- Closes the front of a three-pole 415 V switch deck and holds its terminals down. Arcs burn behind it; people can touch its face.
- Datum: middle pole, terminals' mid-plane, mm, z forward.
- Base: seam at z 8, back at z -37.5, screw posts behind the terminals at x 0, ±65, y ±70, bored 9 to z -14.3 and 4.4 beyond. Tongues 1.9 wide on its partitions, from x -42 and 23, stand 5 above the seam.
- Terminals: 45x5, with 9.4 holes on those posts. Inside y ±60.5 each narrows to a tongue, from pole -13.5 to 22.5.
- Carrier: front at z 16, 32 wide, slides 28 along x. Buffers 6x32x40 outside x -104 and 99, up to z 18.
- Contact bridges: 14 wide, across the carrier to y ±36, at pole -28.5 when open; they and their springs stay within z 13.
- Arc plates: 1 thick, at pole -15.5, -18, -20.5, y ±27 to ±53, edge at z 16.5, 9 wide tabs to z 22.5, at the outer end of the plates but at the inner end of the middle one; each may stand 1.5 off its place.
- Barriers: 2.5 thick with barbs 0.8 proud, 7 wide dovetails at x ±32.5, slid in from the front.
- Mechanism cover: fixed to the face, z 32, at x 106, y ±26.
- M6 mounting bolts: x -107.5 and 102.5, y ±70, in the rear deck only; they hold the mounting bars to its face.
- Terminal shrouds, an extra: grooves 1.5 deep at x ±95.5, along the top and the bottom, and 7.8 holes at x -88.5 and 84, y ±70.
- 16,000 a year; the rear deck's is turned over.

Six screws must close the deck, and each has to pass through a live terminal. Every screw head therefore sits at the foot of a well 27 mm deep, with 2.5 mm of plastic between it and the copper. Below that a sleeve 8.8 mm across, with a wall of about 1.65 mm, carries the screw through the terminal and 11.5 mm beyond it. The well's tube and two lands press the terminal onto its bed.

BMC, compression moulded, stands the heat and resists tracking, and it does not creep under the screw heads.

The arc plates cannot be lined up by hand once the cover is coming down. Funnels open 1.5 mm a side round their tabs to gather them. Side by side at 2.5 mm pitch such funnels would run into each other, so the middle plate's funnel sits at the other end of the plates.

Top and bottom are alike, which lets one mould serve both decks. Skirts 3 mm thick lap over the base's ends.

The part in CadQuery (millimetres):

```python
"""Deck cover."""

import math
import cadquery as cq

DRAFT = 0.5
SHUT_OFF = 3
PLAY = 0.2  # round moulded and stamped pieces
SIDES = (1, -1)
LARGE_PILOT, LARGE_CLEAR = 4.4, 5.3  # holes in BMC for 4.8 thread-cutting screws: with its draft the pilot is 4.3 half way down the thread
POLE_PITCH = 65
POLES = (-POLE_PITCH, 0, POLE_PITCH)
DECK_LEFT, DECK_RIGHT, DECK_TOP = -117.5, 112.5, 80
DECK_BACK, DECK_SEAM, DECK_FACE = -37.5, 8, 32
DECK_WALL, DECK_SKIN = 4, 3
DECK_ROOF = DECK_FACE - DECK_SKIN
CORNER = 20  # the base's notch behind each of its corner flanges
SKIRT, SKIRT_TOP = 3, 55  # the cover's end walls lap over the base
ROOM_LEFT, ROOM_RIGHT = -110, 105
ROOM_TOP = DECK_TOP - CORNER - DECK_WALL
FIXING_X, FIXING_Y = (DECK_LEFT + CORNER / 2, DECK_RIGHT - CORNER / 2), DECK_TOP - CORNER / 2
FIXINGS = [(x, s * FIXING_Y) for x in FIXING_X for s in SIDES]
FIXING_HOLE, FIXING_BOSS, FIXING_BOSS_HEIGHT = 7, 16.5, 1.5
SHROUD_HOLES = [(x, s * FIXING_Y) for x in (-88.5, 84) for s in SIDES]
WELLS = [(x, s * FIXING_Y) for x in POLES for s in SIDES]
WELL, WELL_SEAT, WELL_TUBE, WELL_INSERT = 14, 5, 19, 17
SHROUD_HOLE, SHROUD_HOLE_FLOOR = 7.8, 16
WELL_SPIGOT, SPIGOT_END = 8.8, -14  # sleeves the screw, for 13 of creepage to the terminal
SHROUD_RAIL = 88.5
RAIL_FRONT = 20.5
RAIL_STEP = 84.5
RAIL_TOP = 89.5
SHROUD_WIDE, SHROUD_HIGH, SHROUD_GROOVE = 7, 5, (1.5, 2.2)  # the groove takes a terminal shroud: deep, high
PARTITIONS = [x + 25 for x in POLES[:2]]
PARTITION_LAP = 5
GLAND_LONG, GLAND_HALF = 13, 19.5  # where the carrier passes a partition; longer than the 8.5 pockets in the carrier's sides, so that no arc gas gets by
COVER_CORING = ((-100, -78), (78, 95))
TERMINAL_WIDE = 45
TERMINAL_THICK = 5
TERMINAL_POCKET = 46.3  # the base's, wide at the seam; it narrows to 0.1 a side round the terminal
TONGUE_WIDE = 36
TONGUE_EDGE = TERMINAL_WIDE / 2 - TONGUE_WIDE
CARRIER_HALF, CARRIER_FRONT, CARRIER_BACK, RUNWAY = 16, 16, -20, (8, 12)
BUFFER_THICK = 6
BUFFER_WIDE = 32
BUFFER_LONG = 40
BUFFER_ROOT = 2.5
GUSSET_KNEE, GUSSET_BEND, GUSSET_SILL = 12, 8, 12  # two gussets tie each end wall to the floor, clear of the bridges; a sill joins each to its runway
BUFFERS_X, BUFFER_Z = (ROOM_LEFT, ROOM_RIGHT - BUFFER_THICK), (CARRIER_FRONT + CARRIER_BACK) / 2
SPLITTERS_X = (-15.5, -18, -20.5)
SPLITTER_Y = (27, 53)
SPLITTER_THICK = 1
SPLITTER_HALF = 16.5
SPLITTER_TAB, SPLITTER_TIP, FUNNEL, FUNNEL_DEEP = 9, 22.5, 1.4, 3  # the cover's funnels catch a tab that stands 1.5 off its place
SPLITTER_ROOT = 42
BARRIERS_X = (-POLE_PITCH / 2, POLE_PITCH / 2)
BARRIER_THICK = 2.5
DOVETAIL, DOVETAIL_HIGH = 7, 3.5
BARB = 0.8
SHAFT_X = 137
FLANGE_SCREWS = [(-31, s * 26) for s in SIDES]


def rise(corners, start, end, draft):
    """A polygon, its corners counterclockwise, grown upwards with draft and sharp corners."""
    inset = (end - start) * math.tan(math.radians(draft))
    points = [cq.Vector(x, y, start) for x, y in corners]
    foot, head = points, []
    for before, point, after in zip(points[-1:] + points[:-1], points, points[1:] + points[:1]):
        u, v = (point - before).normalized(), (after - point).normalized()
        size = inset / (1 + u.dot(v))
        head.append(cq.Vector(point.x - size * (u.y + v.y), point.y + size * (u.x + v.x), end))
    rings = [foot, head]
    for i in range(len(foot)):
        rings.append([foot[i - 1], foot[i], head[i], head[i - 1]])
    faces = [cq.Face.makeFromWires(cq.Wire.makePolygon(ring, close=True)) for ring in rings]
    return cq.Workplane(obj=cq.Solid.makeSolid(cq.Shell.makeShell(faces)))


def block(x0, x1, y0, y1, start, end, radius=0, draft=0, blend=0):
    sketch = cq.Sketch().rect(abs(x1 - x0), abs(y1 - y0))
    if radius:
        sketch = sketch.vertices().fillet(radius)
    body = cq.Workplane("XY").placeSketch(sketch).extrude(abs(end - start), taper=draft)
    if blend:
        body = body.faces(">Z").edges().fillet(blend)
    if end < start:
        body = body.mirror("XY")
    return body.translate(((x0 + x1) / 2, (y0 + y1) / 2, start))


def posts(places, diameter, start, end, draft):
    long = abs(end - start)
    tip = diameter / 2 - long * math.tan(math.radians(draft))
    up = cq.Vector(0, 0, 1 if end > start else -1)
    post = cq.Solid.makeCone(diameter / 2, tip, long, cq.Vector(0, 0, 0), up)
    return cq.Workplane("XY", origin=(0, 0, start)).pushPoints(places).eachpoint(lambda place: post.moved(place))


def deck_rails(end):
    """The barriers' dovetail rails and the shroud blocks on the deck's top, from the seam to an end."""
    slit, foot, root = BARRIER_THICK / 2 + 0.1, DOVETAIL / 2 + 0.1, DECK_TOP - 1
    fin = [(slit + BARB, RAIL_TOP), (slit + BARB, RAIL_STEP), (slit, RAIL_STEP)]  # the cover lets the barbs pass
    rail = [(foot, root), (7.7, root), (9, RAIL_STEP), (5.2, RAIL_STEP), (4.5, RAIL_TOP), *fin, (slit, DECK_TOP + DOVETAIL_HIGH), (foot, DECK_TOP + 0.6)]
    rails = rise([(BARRIERS_X[1] + x, y) for x, y in rail], DECK_SEAM, end, DRAFT)
    nose = [(end + 1, RAIL_STEP - 0.2), (end - 2.5, RAIL_STEP - 0.2), (end - 6.5, RAIL_TOP + 1), (end + 1, RAIL_TOP + 1)]
    rails = rails.cut(cq.Workplane("ZY").polyline(nose).close().extrude(-POLE_PITCH))
    rails = rails.mirror("YZ", (BARRIERS_X[1], 0, 0), union=True)
    outer, top = SHROUD_RAIL + SHROUD_WIDE, DECK_TOP + SHROUD_HIGH
    neck, lip = outer - SHROUD_GROOVE[0], DECK_TOP + SHROUD_GROOVE[1]
    shroud = [(SHROUD_RAIL, root), (neck, root), (neck, lip), (outer, lip), (outer, top), (SHROUD_RAIL, top)]
    rails = rails.union(rise(shroud, DECK_SEAM, end, DRAFT))
    return rails.mirror("YZ", union=True)


def splitter_slot(x, low, high, room):
    return x - SPLITTER_THICK / 2 - room, x + SPLITTER_THICK / 2 + room, low - room, high + room


def splitter_tab(outer):
    return (SPLITTER_Y[1] - SPLITTER_TAB, SPLITTER_Y[1]) if outer else (SPLITTER_Y[0], SPLITTER_Y[0] + SPLITTER_TAB)


def splitter_guide():
    """Gathers the plates' front tabs as the cover comes down. The middle plate stands the other way up, which leaves room for wide funnels."""
    face, flare = SPLITTER_HALF + PLAY, math.degrees(math.atan(FUNNEL / FUNNEL_DEEP))
    guide = block(SPLITTERS_X[-1] - 3.3, SPLITTERS_X[0] + 3.3, SPLITTER_ROOT - 1, ROOM_TOP + 1, DECK_ROOF, face, draft=DRAFT)
    guide = guide.union(block(SPLITTERS_X[1] - 3.5, SPLITTERS_X[1] + 3.5, SPLITTER_Y[0] - 3, SPLITTER_ROOT, DECK_ROOF, face, draft=DRAFT))
    for k, x in enumerate(SPLITTERS_X):
        span = splitter_tab(outer=k != 1)
        guide = guide.cut(block(*splitter_slot(x, *span, 0.12), face, SPLITTER_TIP + 2 * PLAY, draft=DRAFT))
        guide = guide.cut(block(*splitter_slot(x, *span, FUNNEL + 0.12), face, face + FUNNEL_DEEP + PLAY, draft=flare))
    return guide


def rooms(body, left, right, partitions, low, high, end):
    walls = [left - DECK_WALL / 2, *partitions, right + DECK_WALL / 2]
    for start, stop in zip(walls, walls[1:]):
        body = body.cut(block(start + DECK_WALL / 2, stop - DECK_WALL / 2, low, high, DECK_SEAM, end, 2, DRAFT, blend=0.8))
    return body


def gusset(wall, inward, end, runway):
    face = wall + inward * BUFFER_THICK
    back, toe = wall - inward, face + inward * (end - GUSSET_KNEE)
    side = [(end, back), (DECK_SEAM, back), (DECK_SEAM, face - inward * PLAY), (GUSSET_KNEE, face), (end, toe)]
    profile = (
        cq.Workplane("ZX")
        .polyline(side)
        .close()
        .extrude(ROOM_TOP)
        .edges(cq.selectors.NearestToPointSelector((face, ROOM_TOP / 2, GUSSET_KNEE)))
        .fillet(GUSSET_BEND)
    )
    rib = block(back, toe, CARRIER_HALF + PLAY, GLAND_HALF, end, DECK_SEAM, draft=DRAFT).intersect(profile)
    return rib.union(block(back, wall + inward * GUSSET_SILL, RUNWAY[0] + 1, GLAND_HALF - 1, end, runway, draft=DRAFT))


def pole_chambers(body, end, runway):
    """Three chambers, and through them the carrier's runway, with a gland at each partition and a buffer's seat between two gussets at each end."""
    body = rooms(body, ROOM_LEFT, ROOM_RIGHT, PARTITIONS, -ROOM_TOP, ROOM_TOP, end)
    body = body.union(block(ROOM_LEFT - 1, ROOM_RIGHT + 1, *RUNWAY, end, runway, draft=DRAFT))
    for x in PARTITIONS:
        body = body.union(block(x + DECK_WALL / 2 - GLAND_LONG, x, -GLAND_HALF, GLAND_HALF, end, DECK_SEAM, draft=DRAFT))
    for wall, inward in zip((ROOM_LEFT, ROOM_RIGHT), SIDES):
        body = body.union(gusset(wall, inward, end, runway))
    root = BUFFER_Z + BUFFER_LONG / 2 + BUFFER_ROOT - PLAY
    room = (root - DECK_SEAM) * math.tan(math.radians(DRAFT))
    for x in BUFFERS_X:
        body = body.cut(block(x - room, x + BUFFER_THICK + room, -BUFFER_WIDE / 2 - room, BUFFER_WIDE / 2 + room, DECK_SEAM, root, draft=DRAFT, blend=BUFFER_ROOT))
    return body


def mirror_upper_half(body):
    upper = cq.Workplane("XY").box(300, 100, 100, centered=(True, False, True))
    return body.intersect(upper).mirror("XZ", union=True)


half, land, notch, runway = TERMINAL_WIDE / 2, TERMINAL_POCKET / 2 - PLAY, DECK_TOP - CORNER, CARRIER_FRONT + PLAY / 2
flange_screws = [(SHAFT_X + x, y) for x, y in FLANGE_SCREWS]
cover = block(DECK_LEFT, DECK_RIGHT, -DECK_TOP, DECK_TOP, DECK_SEAM, DECK_FACE, 1.5, DRAFT, blend=0.8)
for x, out in ((DECK_LEFT, -1), (DECK_RIGHT, 1)):
    cover = cover.union(block(x - out * SKIRT, x, -SKIRT_TOP, SKIRT_TOP, DECK_SEAM, DECK_BACK + PLAY, draft=DRAFT))

# Pole chambers, and the lands that hold the terminals down
cover = pole_chambers(cover, DECK_ROOF, runway)
for x in PARTITIONS:
    cover = cover.cut(block(x - DECK_WALL / 2 - PLAY, x + 0.1, 1.7 - ROOM_TOP, ROOM_TOP - 1.7, DECK_SEAM, DECK_SEAM + PARTITION_LAP + PLAY, draft=DRAFT))
    cover = cover.cut(block(x - GLAND_LONG, x + 5, -CARRIER_HALF - 0.3, CARRIER_HALF + 0.3, DECK_SEAM, runway, draft=DRAFT))
cover = rooms(cover, POLES[0], POLES[-1], BARRIERS_X, notch + 1.5, DECK_TOP - DECK_WALL, DECK_ROOF)
for left, right in COVER_CORING:
    cover = cover.cut(block(left, right, notch + 1.5, DECK_TOP - DECK_WALL, DECK_SEAM, DECK_SEAM + 5, 2, DRAFT))
for x in POLES:
    for y in (ROOM_TOP, DECK_TOP - DECK_WALL):
        cover = cover.union(block(x - land, x + land, y, y + DECK_WALL, DECK_SEAM, TERMINAL_THICK / 2, draft=SHUT_OFF))
    cover = cover.union(
        block(x - half + PLAY, x + TONGUE_EDGE - 2.7, ROOM_TOP + 0.4, notch - 0.4, TERMINAL_THICK / 2, PLAY - TERMINAL_THICK / 2, draft=DRAFT)
    )  # screens the terminal's shoulder from the arc
cover = (
    cover.union(posts(WELLS[::2], WELL_TUBE, DECK_ROOF, TERMINAL_THICK / 2, DRAFT))
    .union(posts(WELLS[::2], WELL_SPIGOT, TERMINAL_THICK / 2, SPIGOT_END, DRAFT))
    .union(posts(flange_screws, 10, DECK_ROOF, 16, DRAFT))
    .cut(posts(flange_screws, LARGE_PILOT, DECK_FACE, 19, DRAFT))
)

# Face
cover = cover.union(posts(FIXINGS[::2], FIXING_BOSS, DECK_FACE, DECK_FACE + FIXING_BOSS_HEIGHT, 5))
for x, y in FIXINGS[::2]:
    cover = cover.cut(block(x - 3.5, x + 3.5, y + 6.5, y + 10, DECK_FACE, DECK_FACE + 2, 1))
    cover = cover.cut(block(x + math.copysign(6.5, x), x + math.copysign(10, x), y - 3.5, y + 3.5, DECK_FACE, DECK_FACE + 2, 1))
cover = (
    cover.cut(posts(FIXINGS[::2], FIXING_HOLE + 0.2, DECK_FACE + FIXING_BOSS_HEIGHT, DECK_SEAM, DRAFT))
    .cut(posts(SHROUD_HOLES[::2], SHROUD_HOLE, DECK_FACE, SHROUD_HOLE_FLOOR, DRAFT))
    .cut(posts(WELLS[::2], WELL, DECK_FACE, WELL_SEAT, DRAFT))
    .cut(posts(WELLS[::2], WELL + 1, DECK_FACE, DECK_FACE - 1, 45))
    .cut(posts(WELLS[::2], LARGE_CLEAR + PLAY, WELL_SEAT, SPIGOT_END, DRAFT))
)
for x, y in WELLS[::2]:  # witness lines of the mould's inserts
    cover = cover.cut(block(x - WELL_INSERT / 2, x + WELL_INSERT / 2, y - WELL_INSERT / 2, DECK_TOP, DECK_FACE - 0.1, DECK_FACE))
guide = splitter_guide()
for x in POLES:
    cover = cover.union(guide.translate((x, 0, 0)))
cover = cover.union(deck_rails(RAIL_FRONT))

result = mirror_upper_half(cover)
```
